This part closes the front of a servo motor, carries its locating bearing and bolts the motor to a machine. Distances run rearward from the mounting face.

- Machine: 130 mm square, pilot 110 h7 projecting 6 mm, four 9 mm holes on a 145 mm circle.
- Bearing 6206 (62 × 16) from 0 to 16, then a 0.5 mm shim and a DIN 472 62 × 2 circlip. The inner ring must turn free. Ahead of it the shaft carries a DIN 471 30 × 1.5 circlip, about 40 mm across its lugs, which reaches 1.5 mm ahead of the mounting face.
- Motor frame: joint at 12, with a 120 mm recess 6.5 deep and a 117 × 2 O-ring. Four M6 bolts arrive at (56.5, 33) and its quarter turns, seen from the rear.
- End windings fill diameters 83 to 104 from 13 rearward; the rotor starts at 28.
- A later version adds a slim 30 × 45 lip seal ahead of the bearing.
- Loads: 714 N radial at the bearing, 98 N of rearward thrust on the shaft, 14.1 N m of reaction torque.
- Outdoor-grade sealing at the frame joint; 6,000 a year.

Ribs, pockets and a deep bearing nose in one piece, 6,000 times a year, point to die casting in A380. Only the seats, joint faces and holes are then machined.

The bearing nose is 72 mm across and reaches 22.5 mm back, inside the ring of windings. That leaves 4 mm of metal behind the circlip groove. A 4.5 mm web joins nose and rim. Its rear ribs stop at 10 mm, 3 mm short of the windings.

The outer ring rests on a shoulder that opens to 55 mm, with a 0.8 mm relief, so the inner ring runs clear. Ahead of it is the 45 mm seal seat. Only 3.2 mm of that is straight, and the shaft's circlip turns in the last 0.7 mm, which leaves 2.5 mm and limits it to a slim seal. The seal must be under 3 mm wide if it lies flush with the nose, or under 4.5 mm if it stands out as far as the pilot's rim.

The ears are 7 mm thick, but bosses round the mounting holes keep the full 12 mm under the screw heads. Pockets in the joint face lighten the rim between the tie bolts. The spigot is 0.07 mm under its recess and carries the O-ring groove.

The part in build123d (millimetres):

```python
"""Front flange."""

import functools
from math import cos, radians, sin, sqrt, tan
from build123d import *

STOCK, PARTING_STOCK = 0.5, 0.8  # left on machined faces; the gate lies in the stock of the parting face
DRAFT, CORE_DRAFT, SHORT_DRAFT = 1, 1.5, 4
CHAMFER = 0.5
EDGE_BREAK = 0.3  # on cut edges that a hand meets
M6 = 6
SQUARE, FLAT = 130, 80
HALF = AXIS_H = SQUARE / 2
TIE_BOLT = (56.5, 33)
SPIGOT_D, SPIGOT_L, SPIGOT_BORE, SPIGOT_PLAY = 120, 6, 111, 0.07
SEAL_ROOT_D = 117
SEAL_GROOVE_W = 2.7
SEAL_LAND = 1.5
FLANGE_T, EAR_T, EAR_R, EAR_EDGE_R, EAR_BOSS_D = 12, 7, 22, 1.5, 19.5
MOUNT_PCD, MOUNT_D = 145, 9
PILOT_D, PILOT_H, PILOT_BORE = 110, 6, 101
WEB_FRONT, WEB_REAR, RIB_T, RIB_REAR = -1.5, 3, 3.5, 10
FLANGE_BORE, RIM_POCKET_D, RIM_POCKET_ACROSS, RIM_POCKET_DEPTH, TIE_BOSS = 113, 122, 125.5, 8, 5.5
NOSE_D, NOSE_FRONT, NOSE_REAR, SEAL_SEAT_D = 72, -4.5, 22.5, 45  # seat for an optional 30 x 45 lip seal
FRONT_BEARING, FRONT_RELIEF = (30, 62, 16), (55, 0.8)  # 6206
BORE_CLIP_T, BORE_CLIP_GROOVE_D, BORE_CLIP_GROOVE_W = 2, 65, 2.15  # DIN 472 62 x 2
SHIM_T = 0.5
BORE_CLIP_END = FRONT_BEARING[2] + SHIM_T + BORE_CLIP_T


def polar(r, angle):
    return r * cos(radians(angle)), r * sin(radians(angle))


def turned(point, angle):
    c, s = polar(1, angle)
    return point[0] * c - point[1] * s, point[0] * s + point[1] * c


def pinwheel(point):
    return [turned(point, angle) for angle in range(0, 360, 90)]


def corners(length, width):
    return [(x * length / 2, y * width / 2) for x, y in ((1, 1), (-1, 1), (-1, -1), (1, -1))]


def lean(depth, draft=DRAFT):
    return depth * tan(radians(draft))


def level(z):
    return Plane.XY.offset(z)


def figure(points, plane=Plane.XY):
    """A polygon through (u, v) or (u, v, corner radius)."""
    bends = []
    for before, corner, after in zip([points[-1], *points], points, [*points[1:], points[0]]):
        at = Vector(corner[:2])
        back, on = (Vector(before[:2]) - at).normalized(), (Vector(after[:2]) - at).normalized()
        half, radius = radians(back.get_angle(on)) / 2, sum(corner[2:])
        bends.append([at + back * (radius / tan(half)), at + (back + on).normalized() * (radius / sin(half) - radius), at + on * (radius / tan(half))] if radius else [at])
    edges = [Edge.make_three_point_arc(*bend) for bend in bends if len(bend) == 3]
    edges += [Edge.make_line(one[-1], other[0]) for one, other in zip(bends, [*bends[1:], bends[0]]) if (one[-1] - other[0]).length > 1e-6]
    face = Face(Wire.combine(edges)[0])
    return plane * (face if face.normal_at().Z > 0 else -face)


def section(points):
    """Half a round piece's section, through (diameter, z) or (diameter, z, corner radius)."""
    return figure([(p[0] / 2, *p[1:]) for p in points], Plane.XZ)


def rounded(length, width, radius, plane=Plane.XY, centre=(0, 0)):
    return figure([(centre[0] + u, centre[1] + v, radius) for u, v in corners(length, width)], plane)


def bores(places, diameter, plane=Plane.XY):
    with BuildSketch(plane) as sketch:
        with Locations(*places):
            Circle(diameter / 2)
    return sketch.sketch


def blade(root, tip, offset, thickness, plane, angle=0):
    """A fin's section, round at both ends."""
    with BuildSketch(plane) as sketch:
        with Locations(turned(((root + tip) / 2, offset), angle)):
            SlotOverall(tip - root, thickness, rotation=angle)
    return sketch.sketch.face()


def softened(outline, height, draft, radius):
    """A drafted prism whose far edge is rounded."""
    with BuildPart() as prism:
        extrude(outline, amount=height, taper=draft)
        fillet(prism.faces().sort_by(Axis.Z)[-1].edges(), radius)
    return prism.part


def spigot_cut(face, way):
    """What is turned off a joint face and its spigot, with the O-ring's groove and a lead-in."""
    d, steps = SPIGOT_D - SPIGOT_PLAY, (0, SEAL_LAND, SEAL_LAND + SEAL_GROOVE_W, SPIGOT_L - CHAMFER, SPIGOT_L, SPIGOT_L + 2)
    root, land, groove, lead, end, past = (face + way * s for s in steps)
    return section([(2 * SQUARE, root), (d, root), (d, land), (SEAL_ROOT_D, land), (SEAL_ROOT_D, groove), (d, groove), (d, lead),
                    (d - 2 * CHAMFER, end), (SPIGOT_BORE - 4, end), (SPIGOT_BORE - 4, past), (2 * SQUARE, past)])


MOUNT_HOLES = pinwheel(polar(MOUNT_PCD / 2, 45))
TIE_BOLTS = pinwheel(TIE_BOLT)


def flange_back(plane, less):
    """Where the flange has its full thickness: along the flats and round each mounting hole."""
    cheek, radius = FLAT / 2 + 1 - less, EAR_BOSS_D / 2 - less
    boss = [(*turned((MOUNT_PCD / 2 + radius, way * radius), 45), radius - 0.5) for way in (-1, 1)]
    corner = [(HALF + 5, cheek), (cheek + radius * sqrt(2), cheek, 2), *boss, (cheek, cheek + radius * sqrt(2), 2), (cheek, HALF + 5)]
    return figure([(*turned(p, angle), *p[2:]) for angle in range(0, 360, 90) for p in corner], plane)


def rim_pockets(plane):
    """They lighten the rim under the frame's end, outside the spigot and between one tie bolt and the next."""
    with BuildSketch(plane) as sketch:
        Circle(HALF - 0.6)
        Rectangle(SQUARE, FLAT - 2)
        Rectangle(FLAT - 2, SQUARE)
        Rectangle(RIM_POCKET_ACROSS, RIM_POCKET_ACROSS, mode=Mode.INTERSECT)
        Circle(RIM_POCKET_D / 2, mode=Mode.SUBTRACT)
        with PolarLocations(HALF, 4):
            Rectangle(10, 16, mode=Mode.SUBTRACT)
        with Locations(*pinwheel((TIE_BOLT[0] + TIE_BOSS, TIE_BOLT[1] + TIE_BOSS))):
            Rectangle(4 * TIE_BOSS, 4 * TIE_BOSS, mode=Mode.SUBTRACT)
        fillet(sketch.vertices(), 0.8)
    return sketch.sketch


@functools.cache
def flange_casting():
    parting, rear = -PARTING_STOCK, FLANGE_T + STOCK
    seat, seal = FRONT_BEARING[1] - 2 * STOCK, SEAL_SEAT_D - 2 * STOCK
    relief_d, relief = FRONT_RELIEF
    with BuildPart() as casting:
        loft([flange_back(level(z), lean(z - EAR_T, SHORT_DRAFT)) for z in (EAR_T - 2, rear)], ruled=True)
        extrude(rounded(SQUARE, SQUARE, EAR_R, level(parting)), amount=FLANGE_T + 2, taper=CORE_DRAFT, mode=Mode.INTERSECT)
        add(softened(rounded(SQUARE, SQUARE, EAR_R, level(parting)), EAR_T - parting, CORE_DRAFT, EAR_EDGE_R))
        extrude(bores([(0, 0)], SPIGOT_D + 3 * STOCK, level(rear)), amount=SPIGOT_L, taper=2)
        revolve(section([(0, WEB_REAR), (FLANGE_BORE - 1, WEB_REAR, 1), (FLANGE_BORE, rear + SPIGOT_L), (0, rear + SPIGOT_L)]), mode=Mode.SUBTRACT)
        # Pilot, web and bearing nose
        revolve(section([(0, WEB_REAR), (0, NOSE_FRONT), (NOSE_D - 1, NOSE_FRONT, 1), (NOSE_D, WEB_FRONT, 1), (PILOT_BORE, WEB_FRONT, 1.5), (PILOT_BORE + 1, -PILOT_H - STOCK),
                         (PILOT_D + 2 * STOCK, -PILOT_H - STOCK), (PILOT_D + 3 * STOCK, parting), (PILOT_D + 3 * STOCK, 0), (NOSE_D + 4, 0), (NOSE_D + 4, WEB_REAR)]))
        revolve(section([(0, 0), (NOSE_D + 6, 0), (NOSE_D + 6, WEB_REAR), (NOSE_D, WEB_REAR, 2), (NOSE_D - 1, NOSE_REAR + STOCK), (0, NOSE_REAR + STOCK)]))
        for angle in range(0, 360, 90):
            extrude(blade(NOSE_D / 2 - 3, FLANGE_BORE / 2 + 2, 0, RIB_T, level(WEB_REAR - 1), angle + 30), amount=RIB_REAR - WEB_REAR + 1, taper=3)
            extrude(blade(NOSE_D / 2 - 4, PILOT_BORE / 2 + 3, 0, RIB_T, -level(WEB_FRONT + 0.5), angle + 45), amount=2.5, taper=6)
        revolve(section([(0, NOSE_FRONT), (seal + 0.3, NOSE_FRONT), (seal - 0.4, parting), (seal - 0.3, STOCK - relief), (relief_d - 3 * STOCK, STOCK - relief),
                         (relief_d - 2 * STOCK, STOCK), (seat - 0.9, STOCK, 0.8), (seat + 0.3, NOSE_REAR + STOCK), (0, NOSE_REAR + STOCK)]), mode=Mode.SUBTRACT)
        # Cored holes and pockets
        extrude(bores(MOUNT_HOLES, MOUNT_D - 0.5, -level(rear)), amount=rear - parting, taper=2, mode=Mode.SUBTRACT)
        extrude(bores([(x, -y) for x, y in TIE_BOLTS], M6 - 1.5, -level(rear)), amount=rear - parting, taper=2, mode=Mode.SUBTRACT)
        extrude(rim_pockets(level(rear)), amount=-RIM_POCKET_DEPTH, taper=3, mode=Mode.SUBTRACT)
    return casting.part


SEAL_MOUTH = [(SEAL_SEAT_D + 4 * CHAMFER, NOSE_FRONT - CHAMFER), (SEAL_SEAT_D - 2 * CHAMFER, NOSE_FRONT + 2 * CHAMFER)]
PILOT_MOUTH = [(PILOT_BORE + 1 + 4 * EDGE_BREAK, -PILOT_H - EDGE_BREAK), (PILOT_BORE, CHAMFER + EDGE_BREAK - PILOT_H)]

seat, groove = FRONT_BEARING[1], BORE_CLIP_END - BORE_CLIP_GROOVE_W
relief_d, relief = FRONT_RELIEF
with BuildPart() as flange:
    add(flange_casting())
    revolve(spigot_cut(FLANGE_T, 1), mode=Mode.SUBTRACT)
    revolve(section([(2 * SQUARE, 0), (PILOT_D, 0), (PILOT_D, CHAMFER - PILOT_H), (PILOT_D - 2 * CHAMFER, -PILOT_H), (PILOT_BORE - 4, -PILOT_H), (PILOT_BORE - 4, -PILOT_H - 2),
                     (2 * SQUARE, -PILOT_H - 2)]), mode=Mode.SUBTRACT)
    revolve(section([(0, -PILOT_H), (SEAL_SEAT_D, -PILOT_H), (SEAL_SEAT_D, -relief), (relief_d, -relief), (relief_d, 0), (seat, 0), (seat, groove), (BORE_CLIP_GROOVE_D, groove),
                     (BORE_CLIP_GROOVE_D, BORE_CLIP_END), (seat, BORE_CLIP_END), (seat, NOSE_REAR - CHAMFER), (seat + 2 * CHAMFER, NOSE_REAR), (NOSE_D + 2, NOSE_REAR),
                     (NOSE_D + 2, NOSE_REAR + 2), (0, NOSE_REAR + 2)]), mode=Mode.SUBTRACT)
    for mouth in (SEAL_MOUTH, PILOT_MOUTH):
        revolve(section([(0, mouth[0][1]), *mouth, (0, mouth[1][1])]), mode=Mode.SUBTRACT)
    extrude(bores(MOUNT_HOLES, MOUNT_D), amount=FLANGE_T, mode=Mode.SUBTRACT)
    extrude(bores(TIE_BOLTS, M6), amount=FLANGE_T, mode=Mode.SUBTRACT)
    mounting_face, joint_face = (flange.faces().filter_by(Plane.XY).filter_by_position(Axis.Z, z - 0.1, z + 0.1).sort_by(SortBy.AREA)[-1] for z in (0, FLANGE_T))
    mouths = [edge for face in (mounting_face, joint_face) for edge in face.edges().filter_by(GeomType.CIRCLE) if edge.is_closed and edge.radius < MOUNT_D]
    chamfer([*mounting_face.outer_wire().edges(), *mouths], EDGE_BREAK)

result = flange.part
```
